In a dispensing machine's cross axis, this part takes the torque from a large belt wheel to a small belt pulley, through two bearings.

- Datum: the front face of the front bearing's inner ring, counted rearward. Both bearings are 608, 8 mm bore, 7 mm wide; the rear ring ends at 54 mm.
- Pulley: rim from -17 to -3 mm, clamp hub from there to -27 mm, bore 8 mm.
- Wheel: its boss meets the rear ring at 54 mm, and its clamp hub ends at 81 mm, bore 8 mm.
- The shaft must not shift lengthwise.
- Loads: up to 400 N on the pulley at -10 mm, about 170 N on the wheel at 64 mm, and 3.2 N m of torque.
- Up to 300 rpm, reversing all day. 150 a year.

All four bores are 8 mm, so the shaft is 7.98 mm over its whole 108 mm, from one hub's end to the other. The 0.02 mm of play is for retaining compound, which bonds both bearings' inner rings to the shaft: they turn under the belts' steady pull, and would creep and wear the shaft if they were fitted dry. The worst section lies in the front bearing, 13.5 mm from the pulley's load: 400 x 13.5 / 50 = 108 MPa in bending, with 32 MPa of torsion. C45 bears that with room for reversing load.

The pulley's rim ends 3 mm ahead of the bearing. A solid collar 3 mm long and 11.5 mm across fills that gap: it sets the pulley's place and stops the shaft against the inner ring. The wheel's boss does the same at the other end, so no circlip groove weakens the shaft.

Both ends have 0.4 mm chamfers to enter the bores. The collar makes it a turned piece; the long end is turned between collet and centre, because it is slender.

CAD program (build123d, mm):

```python
"""Countershaft. Its front end, in the pulley's hub, is at z = 0 and +z runs rearward; the brief's datum, at the collar's rear face, is z = 27."""

import math
from build123d import *

class Pulley:
    """An HTD pulley with a clamp hub, for a belt up to 10 wide, by the catalogue."""

    def __init__(self, teeth, pitch, bore):
        self.teeth, self.pitch, self.bore, self.hub = teeth, pitch, bore, bore + 16
        self.radius = teeth * pitch / math.pi / 2 - {3: 0.38, 5: 0.57}[pitch]
        self.screw = (bore / 2 + 4, -SLIT / 2, HUB_SCREW)  # where the clamp's screw enters its thread


PULLEY_HALF = 7
PULLEY_HUB = 10
SLIT = 1
HUB_SCREW = PULLEY_HALF + (PULLEY_HUB + SLIT) / 2
X_PULLEY = Pulley(20, 5, 8)
IDLER_COLLAR = 4.5
BEARING_608 = (8, 12.5, 22, 7)
BOND_PLAY = 0.02
IDLER_OFFSET = IDLER_COLLAR + BEARING_608[3] / 2
BEAM_Y = 130
BEAM_D = 55
CHANNEL_D = 15
BEAM_BACK = BEAM_Y + BEAM_D
TENSIONER_T = 6
X_BELT_Y = BEAM_Y + CHANNEL_D - TENSIONER_T - IDLER_OFFSET
DRIVE_PLATE_T = 8
CARTRIDGE_RIM = 2
X_SHAFT_COLLAR = 3
WHEEL_BOSS = 3
CARTRIDGE_BACK = BEAM_BACK + DRIVE_PLATE_T + CARTRIDGE_RIM
X_STAGE_Y = CARTRIDGE_BACK + WHEEL_BOSS + PULLEY_HALF
X_SHAFT_ENDS = (X_BELT_Y - PULLEY_HALF - PULLEY_HUB, X_STAGE_Y + PULLEY_HALF + PULLEY_HUB)


def barrel(d, z, mode=Mode.ADD):
    """A cylinder on the z axis, between two z."""
    with Locations((0, 0, sum(z) / 2)):
        Cylinder(d / 2, abs(z[1] - z[0]), mode=mode)


r, length, collar = X_PULLEY.bore / 2, X_SHAFT_ENDS[1] - X_SHAFT_ENDS[0], 2 * PULLEY_HALF + PULLEY_HUB
with BuildPart() as part:
    barrel(2 * r - BOND_PLAY, (0, length))
    chamfer(part.edges().filter_by(GeomType.CIRCLE), 0.4)
    barrel(11.5, (collar, collar + X_SHAFT_COLLAR))

result = part.part
```
